A snap hook has a lock lever that the user squeezes before the gate can open. The lever is a folded steel channel that straddles the hook's flat web, and this part is its pivot.

- Web of the hook: 7.2 mm thick, with a 6.2 mm hole.
- Lever: cheeks 1.5 mm thick and 8.6 mm apart. The hole is 6.1 mm in the near cheek and 5.1 mm in the far one.
- The lever swings 10° and must never bind on the web, also after assembly.
- Load: a 35 N return spring and the squeeze of a hand. The locked lever also holds the gate shut against a push from outside, and then pulls on this pivot with up to 1.9 times that push.
- It can't come loose in the life of the hook, and nobody needs to take it out.
- Gloved fingers close over both ends, so no sharp edges.
- Outdoors; 20,000 a year.

The risk is in the setting. A plain rivet, hammered up across the channel, would squeeze the cheeks onto the web and bind the lever. So this is a shoulder rivet: a 6 mm shank, 10.1 mm long under the head, then a 5 mm tail.

The shank passes the near cheek and the 8.6 mm gap, and its shoulder lands on the inside of the far cheek. Setting the tail clamps that 1.5 mm cheek alone, and the gap keeps its width. In the web's hole the shank has 0.2 mm of play, so the lever turns freely.

The spring and the hand are light loads, but a push on the locked gate may not be. A pull of 4.5 kN, half on each cheek, bends the shank with 2.25 kN × 3.25 mm = 7.3 N m. That is 345 MPa, about the yield of this soft steel, and it comes from a push of 2.4 kN on the gate's end. The push that the gate must stand isn't given here. It has to be known before the rivet is made, and above 2.4 kN the rivet needs a thicker or harder shank.

Before setting, the shape has no undercut, so it is cold headed from 23MnB4 wire and zinc-plated. The steel is soft enough to set at assembly. Both heads end up as low domes, 10.5 mm across and 3.6 mm high, smooth under a glove.

The part in FreeCAD (millimetres):

```python
"""Lever rivet, drawn as set. Before setting, its 5 mm tail is straight and about 10.7 mm long.

The made head bears on z = 0, and the tail points down."""

import math

import FreeCAD as App
import Part
from FreeCAD import Vector

RIVET_D = 6
RIVET_TAIL = 5
LEVER_FOLD = (8.6, 1.5, 2.3)  # gap, thickness, bend radius
LEVER_GRIP = LEVER_FOLD[0] + 2 * LEVER_FOLD[1]
d = RIVET_D
grip = LEVER_GRIP
cheek = LEVER_FOLD[1]

r, h = 0.875 * d, 0.6 * d
dome_r = (r**2 + h**2) / (2 * h)
half_angle = math.asin(r / dome_r) / 2
mid_x = dome_r * math.sin(half_angle)
mid_h = h - dome_r * (1 - math.cos(half_angle))

top = Vector(0, 0, h)
bottom = Vector(0, 0, -grip - h)
made_head = Part.Arc(top, Vector(mid_x, 0, mid_h), Vector(r, 0, 0)).toShape()
shank = Part.makePolygon([
    Vector(r, 0, 0),
    Vector(d / 2, 0, 0),
    Vector(d / 2, 0, cheek - grip),
    Vector(RIVET_TAIL / 2, 0, cheek - grip),
    Vector(RIVET_TAIL / 2, 0, -grip),
    Vector(r, 0, -grip),
])
set_head = Part.Arc(Vector(r, 0, -grip), Vector(mid_x, 0, -grip - mid_h), bottom).toShape()
axis = Part.LineSegment(bottom, top).toShape()

profile = Part.Face(Part.Wire([made_head] + shank.Edges + [set_head, axis]))
result = profile.revolve(Vector(0, 0, 0), Vector(0, 0, 1), 360)
Part.show(result)
```
